Each side of a driverless forklift's nose stands on a rocker, and this arm is its front half: it swings 1.8° either way on a bronze bush of 25 mm outside diameter, 82 mm above the floor, and bears on a swivel caster with 18 mm of trail, whose 60 mm square top is 62 mm up, tapped M6 on a 46 mm square, and centred 150 mm ahead of the pivot and 98 mm from the truck's centre plane. The drive wheel's plate is held to the arm's outer face, 157 mm from that plane, by M10 screws 28, 50 and 72 mm ahead of the pivot; the bush's collar meets the inner face at 111 mm, and the mast's foot reaches out to 108.5 mm and forward to 34 mm ahead. The caster carries up to 0.8 kN and drains the truck's static charge, rubber stops leave 60 to 105 mm of height, and 400 arms a year serve left and right.

Four hundred a year for two sides is a reason to make one piece fit both. The arm is 40 mm thick and symmetrical about the pivot's height, and its caster holes are plain 6.6 mm through holes, so turning it over makes the other hand. Its underside then lies at 62 mm, on the caster's top.

It is milled from S235. At the pivot the moment is 0.8 kN × 168 mm = 134 N m; with the 25 mm bore taken out, the 46 by 40 mm section sees about 15 MPa. The bush and the M10 threads, 23 mm deep, set the size, not strength. Nothing on this truck is fastened to the front end, so it is left plain; threads there would need drilling from a third direction.

The arm turns inward to the caster just ahead of the mast's foot, and clears its corner by about 2 mm. The bore is masked when it is powder coated, and so is the caster's seat on both 40 mm apart faces, since either may lie on the caster; so charge can pass on both sides of the truck.

CAD program (build123d, mm):

```python
"""Caster arm. x is measured from the truck's centre plane, y from 88 mm behind the pivot, with the nose towards -y, and z from the pivot's height, 82 mm above the floor."""

from build123d import *

X, Y, Z = Vector(1, 0, 0), Vector(0, 1, 0), Vector(0, 0, 1)
SIDES = (-1, 1)
CUT = Mode.SUBTRACT
PITCH = {3: 0.5, 4: 0.7, 5: 0.8, 6: 1, 8: 1.25, 10: 1.5, 12: 1.75}
CLEAR = {3: 3.4, 4: 4.5, 5: 5.5, 6: 6.6, 8: 9, 10: 11, 12: 13.5}
LEAD_IN = 0.5
LEG_X = 96
UPRIGHT = 25
UPRIGHT_OUT = LEG_X + UPRIGHT / 2
FACING = 1
PAD_X = UPRIGHT_OUT - FACING
ROCKER_X = 157
PIVOT_Y = -88
BUSH_D = 25
BUSH_FLANGE = 3
END_PLAY = 0.5
ARM, ARM_X, ARM_SCREWS_Y = 40, PAD_X + END_PLAY + BUSH_FLANGE, (-116, -138, -160)
CASTER_X = 98
CASTER_Y = -238
CASTER_PITCH = 46


def on(at, way=Z, across=None):
    """A place whose z axis points along way."""
    return Location(Plane(at, across or (Y if abs(Vector(way).normalized().X) > 0.9 else X), way))


def grid(across, along, centre=(0, 0)):
    return [(centre[0] + s * across / 2, centre[1] + t * along / 2) for s in SIDES for t in SIDES]


def level(z):
    return Plane.XY.offset(z)


def sketch(plane, corners):
    """A closed outline; a third number rounds that corner."""
    with BuildSketch(plane) as outline:
        Polygon(*[c[:2] for c in corners], align=None)
        for u, v, radius in (c for c in corners if len(c) > 2 and c[2]):
            fillet(outline.vertices().sort_by_distance((u, v, 0))[0], radius)
    return outline.sketch


def plate(plane, corners, thickness, mode=Mode.ADD):
    extrude(sketch(plane, corners), thickness, dir=plane.z_dir, mode=mode)


def rods(points, way, diameter, length, mode=Mode.ADD):
    with Locations(*[on(p, way) for p in points]):
        Cylinder(diameter / 2, length, align=(Align.CENTER, Align.CENTER, Align.MIN), mode=mode)


def drill(points, way, diameter, depth):
    rods(points, way, diameter, depth, CUT)


def cones(points, way, start, end, length):
    with Locations(*[on(p, way) for p in points]):
        Cone(start / 2, end / 2, length, align=(Align.CENTER, Align.CENTER, Align.MIN), mode=CUT)


def tap(points, way, size, depth):
    """Blind threads; the core hole goes three pitches further."""
    drill(points, way, size, depth)
    drill(points, way, round(size - PITCH[size], 1), depth + 3 * PITCH[size])


def seat(points, way, diameter, depth):
    """Fitted through holes, with a lead-in at each mouth."""
    drill(points, way, diameter, depth)
    cones(points, way, diameter + 2 * LEAD_IN, diameter, LEAD_IN)
    cones([Vector(p) + way * depth for p in points], -way, diameter + 2 * LEAD_IN, diameter, LEAD_IN)


CASTER_HOLES = grid(CASTER_PITCH, CASTER_PITCH)

with BuildPart() as arm:
    plate(level(-ARM / 2), [(ARM_X, -66, 3), (ROCKER_X, -66, 3), (ROCKER_X, -174, 3), (128, -202, 12), (128, -280, 3), (56, -280, 3), (56, -205, 12), (84, -140, 12), (ARM_X, -128, 12)], ARM)
    seat([(ARM_X, PIVOT_Y, 0)], X, BUSH_D, ROCKER_X - ARM_X)
    tap([(ROCKER_X, y, 0) for y in ARM_SCREWS_Y], -X, 10, 23)
    drill([(CASTER_X + x, CASTER_Y + y, -ARM / 2) for x, y in CASTER_HOLES], Z, CLEAR[6], ARM)

result = arm.part
```
